A thermal flow sensor for silane needs a tube that takes about 4 sccm at 1 bar absolute from a pressure difference of 12 mbar, and lets a heater and two thermometer windings on its outside feel the gas. Its legs stand 18 mm apart and end in two discs with 0.4 mm holes, whose tips lie 2 mm below the sensor's mounting face; its level limb lies 16 mm above that face, carries the windings out to 4.9 mm on each side of the middle, and has its bends bedded in a 0.7 mm groove of a metal housing. The tube must contain 64 bar, stay gas-tight at the discs, and be made 4,000 times a year.

The bore follows from the flow. With 0.2 mm and a developed length of 53 mm, π × 0.2⁴ × 1,200 Pa / (128 × 11.5 µPa·s × 53 mm) gives 4.6 cm³/min, about 4 sccm. Flow goes with the fourth power, so 0.25 mm would pass some 10 sccm.

The wall is only 0.05 mm, because heat that runs along the steel does not measure the gas. A 0.4 mm outside diameter would have 2.4 times the metal section. Pressure permits the thin wall: 6.4 × 0.1 / 0.05 = 12.8 MPa at 64 bar.

I use drawn 316L tube, wind it while it is straight, then bend it twice at 2 mm radius. That stretches the outer side by 0.15 / 2 = 7.5% and leaves 14 mm of straight limb for 9.8 mm of windings; a 5 mm radius would leave 8 mm. The ends stand 0.4 mm out of the discs' tips, so the braze can form a fillet round them.

CAD program (CadQuery, mm):

```python
"""Capillary."""

import cadquery as cq

LEG_X = 9
LIMB_Z = 16
TUBE_R = 2
LEG_DOWN = 2.4
TUBE_D = 0.3
TUBE_BORE = 0.2

path = (
    cq.Workplane("XZ")
    .moveTo(-LEG_X, -LEG_DOWN)
    .lineTo(-LEG_X, LIMB_Z - TUBE_R)
    .tangentArcPoint((TUBE_R, TUBE_R))
    .lineTo(LEG_X - TUBE_R, LIMB_Z)
    .tangentArcPoint((TUBE_R, -TUBE_R))
    .lineTo(LEG_X, -LEG_DOWN)
    .wire()
)

tube = (
    cq.Workplane("XY", origin=(-LEG_X, 0, -LEG_DOWN))
    .circle(TUBE_D / 2)
    .circle(TUBE_BORE / 2)
    .sweep(path)
)

result = tube
```
